Inside a robot's spring balancer, a piston passes the thrust of three nested compression springs to a pull rod. The springs measure 242/198, 192/158 and 150/122 mm outside/inside; from the outer one's seat, the next two seats lie 5 and 10 mm further forward. The rod is 40 mm thick and ends in an M20 thread for a nut, with its shoulder 18 mm ahead of the outer seat. Behind that seat there are 20 mm of room at the rim and 28 mm in the middle. The piston slides 213 mm in a 248 mm honed bore at up to 0.43 m/s, on a bought guide band 9.7 mm wide and 2.5 mm thick. Thrust runs from 13 to 25 kN, and air must pass freely.

Springs that wander would rub on each other, so each gets its own centring step: 196, 156 and 120 mm in diameter, 2 mm under the spring's bore. The first two rise by 5 mm each, and their faces seat the next smaller spring; the last rises 8 mm to the rod's shoulder.

The body is 246 mm across, so only the guide band touches the honed bore. Its groove is 10 mm wide and 243 mm in diameter. The rod's shoulder bears on the front and the nut pulls from behind, in a 44 mm recess 16 mm deep that keeps it within the room at the back.

Six 20 mm holes on an 86 mm circle let the air through. At 0.43 m/s the bore displaces 21 litres a second, which passes 1,885 mm² at 11 m/s, so the piston doesn't pump. Everything but these holes is round, so it is turned from C45 and blackened.

CAD program (FreeCAD, mm):

```python
"""Balancer piston."""

import math
import FreeCAD as App
import Part
from FreeCAD import Vector

LEAD = 0.5
CAN_BORE = 248
VENT_D, VENT_CIRCLE, VENT_COUNT = 20, 86, 6  # the air passes through the piston
PISTON_T = 18
SPRINGS = {"Outer": (242, 22, 8, 705), "Middle": (192, 17, 10, 710), "Inner": (150, 14, 12.5, 660)}
SPRING_STEP = 5


def spaced(count, first=0):
    return [first + 360 * k / count for k in range(count)]


def polar(r, angle):
    return r * math.cos(math.radians(angle)), r * math.sin(math.radians(angle))


def stepped(outside, bore):
    """The half section of a turned piece from rows of (diameter, from, to); outer corners get a lead-in."""
    corners = [Vector(d / 2, 0, z) for d, *ends in outside for z in ends]
    corners += [Vector(d / 2, 0, z) for d, *ends in bore for z in ends][::-1]
    profile = []
    for before, corner, after in zip(corners[-1:] + corners, corners, corners[1:] + corners[:1]):
        back, on = before - corner, after - corner
        if back.cross(on).y > 0 and min(back.Length, on.Length) > 4 * LEAD:
            profile += [corner + way.normalize() * LEAD for way in (back, on)]
        else:
            profile.append(corner)
    return profile


def turned(profile):
    """Revolves a half section about z."""
    face = Part.Face(Part.makePolygon(profile + profile[:1]))
    return face.revolve(Vector(0, 0, 0), Vector(0, 0, 1), 360)


SPIGOTS = [outside - 2 * wire - 2 for outside, wire, *_ in SPRINGS.values()]
PISTON_BAND, NUT_SEAT = (CAN_BORE - 5, -14, -4), -2  # the groove of the band on which the piston slides, and the floor of its nut's recess
PISTON_PROFILE = stepped([(CAN_BORE - 2, -PISTON_T, PISTON_BAND[1]), PISTON_BAND, (CAN_BORE - 2, PISTON_BAND[2], 0),
                          (SPIGOTS[0], 0, SPRING_STEP), (SPIGOTS[1], SPRING_STEP, 2 * SPRING_STEP), (SPIGOTS[2], 2 * SPRING_STEP, PISTON_T)], [(44, -PISTON_T, NUT_SEAT), (20.2, NUT_SEAT, PISTON_T)])
PISTON_VENTS = [Vector(*polar(VENT_CIRCLE / 2, angle), -PISTON_T) for angle in spaced(VENT_COUNT)]

piston = turned(PISTON_PROFILE)
piston = piston.cut([Part.makeCylinder(VENT_D / 2, 2 * PISTON_T, place) for place in PISTON_VENTS])

result = piston
Part.show(result)
```
